Design the link that ends a linear motor's magnet rod in a ball, so that rod and tool plate needn't be in exact line. x runs toward the rod from the ball's centre.

- Rod: end face at x 7.4, M8 thread 17 deep.
- Two bronze rings with seats for a 13 mm ball stand at x -4.2 to -1.2 and 1.2 to 4.2; bore 10.6.
- Behind them the plate has a 12 mm hole.
- In front, a locking disc with a 9 mm bore fills x -8.2 to -4.2, widening to 11.6 at its back. The tool face is at x -8.6.
- It is driven from the front to 10 N m before the disc goes in, and must stay within a key's reach through the disc's bore.
- Load: 255 N, reversing at each stroke; 1.7 kN in a runaway.
- Indoor air; 300 a year.

Tightening loads this link more than the motor does. Ten newton metres on M8 gives about 10 / (0.2 × 0.008) = 6.2 kN, against 255 N of thrust, so the joint on the rod never opens. At the 6.4 mm thread relief that is 6,200 / 32 = 194 MPa in tension. Tempered 42CrMo4 carries it with room to spare, and zinc plating keeps off rust.

Everything but the socket is round about one axis, so it is turned from bar. The 13 mm ball runs into a 10 mm collar, which clears the ring's bore by 0.3 mm all round and seats squarely on the rod's face. The stud is 14 mm long and can't reach the bottom of the thread.

The front ends in an 8 mm nose at x -6.6, inside the disc's bore and 2 mm under the tool face. A 5 mm hexagon socket, 5 deep, is broached into it over a deeper drilled hole.

CAD program (OpenSCAD, mm):

```openscad
// Rod bolt. Ball head, collar and M8 stud for the magnet rod; its origin is the centre of the ball.

$fn = 96;
eps = 0.01;

LEAD_IN = 0.3;
ROD_X = 16;
DISC_T = 4;
DISC_X = 0.4;                   // under the tool face at every tolerance
RING_T = 3;
RING_GAP = 2.4;
JOINT_BALL = 13;
JOINT_X = DISC_X + DISC_T + RING_T + RING_GAP / 2;
BOLT_X = 2;
BOLT_NOSE = 8;
SOCKET_AF = 5;
SOCKET_DEPTH = 5;
BOLT_COLLAR = 10;
BOLT_THREAD = 14;
BOLT_RELIEF = [6.4, 2.5];
BOLT_TIP = 1;

nose = BOLT_X - JOINT_X;
shoulder = ROD_X - JOINT_X;
tip = shoulder + BOLT_THREAD;
neck_d = BOLT_RELIEF[0];
neck_l = BOLT_RELIEF[1];

// Revolves an (x, radius) outline about x.
module turned() {
    rotate([0, 90, 0])
        rotate_extrude()
            mirror([1, -1])
                children();
}

module stud() {
    turned()
        polygon([
            [nose, 0], [nose, BOLT_NOSE / 2 - LEAD_IN], [nose + LEAD_IN, BOLT_NOSE / 2],
            [0, BOLT_NOSE / 2], [0, BOLT_COLLAR / 2],
            [shoulder, BOLT_COLLAR / 2], [shoulder, neck_d / 2],
            [shoulder + neck_l, neck_d / 2], [shoulder + neck_l, 4],
            [tip - BOLT_TIP, 4], [tip, 4 - BOLT_TIP], [tip, 0]
        ]);
}

module ball() {
    turned()
        intersection() {
            circle(d = JOINT_BALL);
            translate([nose + LEAD_IN, 0])
                square(JOINT_BALL);
        }
}

module socket() {
    translate([nose - eps, 0, 0])
        rotate([90, 0, 90]) {
            cylinder(d = SOCKET_AF / cos(30), h = SOCKET_DEPTH + eps, $fn = 6);
            // facets parallel to the flats of the hexagon
            rotate(180 / $fn)
                cylinder(d = SOCKET_AF, h = SOCKET_DEPTH + 1 + eps);
        }
}

difference() {
    union() {
        stud();
        ball();
    }
    socket();
}
```
